Customers screw their load onto this piece at the tip of a cylinder's hollow rod. Datum: the tube's front face.
- Tube: 16.97 mm outside, M16 x 0.5 thread inside, 15.5 mm deep.
- Load: M8 male thread, about 16 mm long, with a thin lock nut 4 mm high.
- The customer must be able to hold the rod with a spanner while tightening, as the rod's guide mustn't take that torque.
- In assembly a bush of 17.03 mm bore is slid over this piece from the front.
- Forces: 280 N push or pull; 6 N sideways at the root of the M8 thread.
- Light weight helps, since it moves with the load.
- Room ahead: 30 mm.
- Indoors, dust; 4,000 a year.

Nearly all the faces that matter are round and coaxial, so it is turned from 303 bar, which machines easily and doesn't rust.

The collar seats on the tube's end and is 16.9 mm across, just under the rod, so the bush passes over it. Ahead of it a 10 mm neck, 5 mm long, has two flats 9 mm apart for the spanner. Tightening torque then stops there and doesn't reach the rod's guide.

The M8 stud is 16 mm long. Its 6.2 mm relief is its weakest section: 30 mm², or 9 MPa at 280 N. The tip is 25 mm ahead of the tube.

Behind the collar, the M16 x 0.5 spigot is 14 mm long with a relief, so the collar seats fully. A 12 mm hole, 11 mm deep, takes about 10 g out of it.

The part in CadQuery (millimetres):

```python
"""Rod end. The face against the tube's end is z = 0."""

import math
import cadquery as cq

LEAD_IN = 0.5  # chamfer on the spigot's end and the collar's front edge
EDGE = 0.3  # chamfer on the neck's front edge
DRILL_POINT = 140
ROD_D = 17
ROD_EDGE = 0.15
ROD_MOUTH_D = 16
COLLAR_L, NECK_D, NECK_L, NECK_FLATS = 4, 10, 5, 9
STUD_D, STUD_L, STUD_RELIEF, STUD_CENTRE_D = 8, 16, (6.2, 2), 2  # M8 x 1.25 to ISO 965
END_SPIGOT_L, END_BORE, END_BORE_L, END_RELIEF = 14, 12, 11, (15.2, 1.5)


def drill_tip(d):
    return d / 2 / math.tan(math.radians(DRILL_POINT / 2))


spigot, collar, neck, stud = ROD_MOUTH_D / 2, ROD_D / 2 - 0.05, NECK_D / 2, STUD_D / 2
shoulder, relief, undercut = COLLAR_L + NECK_L, STUD_RELIEF[0] / 2, END_RELIEF[0] / 2
tip, thread_depth = shoulder + STUD_L, stud - relief
bore, bore_end = END_BORE / 2, END_BORE_L - END_SPIGOT_L

# A closed (radius, z) outline, revolved about z
end = (
    cq.Workplane("XZ")
    .polyline([
        (0, bore_end + drill_tip(END_BORE)), (bore, bore_end), (bore, -END_SPIGOT_L),
        (spigot - LEAD_IN, -END_SPIGOT_L), (spigot, LEAD_IN - END_SPIGOT_L),
        (spigot, -END_RELIEF[1]), (undercut, -END_RELIEF[1]), (undercut, 0),
        (collar - ROD_EDGE, 0), (collar, ROD_EDGE), (collar, COLLAR_L - LEAD_IN),
        (collar - LEAD_IN, COLLAR_L), (neck, COLLAR_L), (neck, shoulder - EDGE), (neck - EDGE, shoulder),
        (relief, shoulder), (relief, shoulder + STUD_RELIEF[1]),
        (stud, shoulder + STUD_RELIEF[1]), (stud, tip - thread_depth), (relief, tip),
        (STUD_CENTRE_D / 2, tip), (0, tip - STUD_CENTRE_D / 2),
    ])
    .close()
    .revolve(360, (0, 0, 0), (0, 1, 0))
)

# Flats on the neck
flats = (
    cq.Workplane("XY", origin=(0, 0, COLLAR_L))
    .pushPoints([(side * (NECK_FLATS / 2 + 1), 0) for side in (1, -1)])
    .rect(2, NECK_D)
    .extrude(NECK_L)
)

result = end.cut(flats)
```
